A small pool robot rolls on three free wheels under water, at about 125 rpm, and this part is the hard core of each. It turns on a fixed 5 mm stainless pin between two plastic cheeks 20 mm apart, and carries a soft tyre 16 mm wide and 46 mm across, 2.5 mm thick at its middle, all centred on the pin's axis and midway between the cheeks. One wheel may take 85 N when somebody leans on the robot out of the water; grit and chlorine are always present, nobody will grease it, and 150,000 are needed a year.

With no grease and constant water, a plain plastic bore on the stainless pin is enough. The bore is narrowest at its middle, so under 85 N the pin bears on only about 6 mm of its length: 85 N over 5 × 6 mm is 2.8 MPa. The crest at the middle takes more, roughly 17 MPa, still under the 30 MPa or so at which PP yields. PP resists chlorine, moulds quickly and bonds to a TPE tyre moulded over it.

The bore is 5.24 mm, which leaves play for water to flush grit out, and opens slightly toward both ends so that it leaves the mould. The hub is 19 mm long, so it has 1 mm of end play between the cheeks and keeps the tyre off them.

A 2.4 mm web joins hub and rim, and the rim is about 2 mm thick, so no section is heavy enough to sink. The rim is 41 mm across at its middle and 0.3 mm lower in radius at its edges. This crown keys the tyre against sliding off sideways, and it is also the natural parting line.

The model, in CadQuery:

```python
"""Wheel. The hub, along z; its rim is crowned, which keys the tyre."""

import cadquery as cq

WHEEL_D, WHEEL_W, HUB_W, TYRE_T = 46, 16, 19, 2.5
AXLE_D = 5

rim, half, bore = WHEEL_D / 2 - TYRE_T, WHEEL_W / 2, AXLE_D / 2 + 0.12
side = [
    (bore + 0.09, HUB_W / 2 - 0.4),
    (bore + 0.5, HUB_W / 2),
    (4.6, HUB_W / 2),
    (4.8, 2),
    (5.6, 1.2),
    (rim - 3, 1.2),
    (rim - 2.2, 2),
    (rim - 2, half),
    (rim - 0.3, half),
]
wheel = (
    cq.Workplane("XZ")
    .polyline([(r, -z) for r, z in side] + [(rim, 0)] + side[::-1] + [(bore, 0)])
    .close()
    .revolve(360, (0, 0, 0), (0, 1, 0))
)

result = wheel
```
